Each servo rotor is balanced by removing metal, but its magnets and banding must not be touched. A ring at either end of the rotor sleeve gives that metal.
- Shaft seat: 50.06 mm, no key, up to 3000 r/min.
- Rotor sleeve: 86 mm outside, with magnets out to 94 mm that end flush with it. The ring should back up the magnets' ends without leading their flux from pole to pole.
- At the front, a shaft collar stands 4 mm before the sleeve's end, and the ring lies between them.
- Stator bore round it: 96.4 mm.
- Needed: 12,000 a year.

Ordinary steel across the magnets' ends would short part of their flux, so the ring is stainless 304. It is a flat washer, 4 mm thick to fill the space before the collar, and blanked in a compound die.

A blanked hole is partly torn and not round enough for a press fit. The bore is therefore finished on the lathe to 50 mm, which makes it 0.06 mm tight on the shaft. One edge has a 0.5 mm lead-in for pressing on.

The outside is 92 mm. That covers the magnets' ends to within 1 mm of their outer face and stays 2.2 mm inside the stator's bore. It also puts metal at a large radius: a hole 8 mm wide and 3 mm deep at radius 40, cut with a flat-ended drill, removes 1.2 g, or 48 g mm. An ordinary 118-degree drill would come through the ring before it had cut that much.

CAD program (build123d, mm):

```python
"""Balance ring."""

import functools
from build123d import *

LEAD_IN = 0.5
CORE_BORE = 50
RING_OD, RING_T = 92, 4


def outline(points, plane=Plane.XY):
    """A closed outline; a third number rounds that corner."""
    if sum(a[0] * b[1] - b[0] * a[1] for a, b in zip(points, [*points[1:], points[0]])) < 0:
        points = points[::-1]
    with BuildSketch(plane) as sketch:
        Polygon(*[p[:2] for p in points], align=None)
        for p in points:
            if len(p) > 2:
                fillet(sketch.vertices().sort_by_distance((p[0], p[1], 0))[0], p[2])
    return sketch.sketch


def section(points):
    return outline(points, Plane.XZ)


@functools.cache
def make_balance_ring():  # it is drilled to balance each rotor
    with BuildPart() as ring:
        revolve(section([(CORE_BORE / 2 + LEAD_IN, 0), (RING_OD / 2, 0), (RING_OD / 2, RING_T), (CORE_BORE / 2, RING_T), (CORE_BORE / 2, LEAD_IN)]))
    return ring.part


result = make_balance_ring()
```
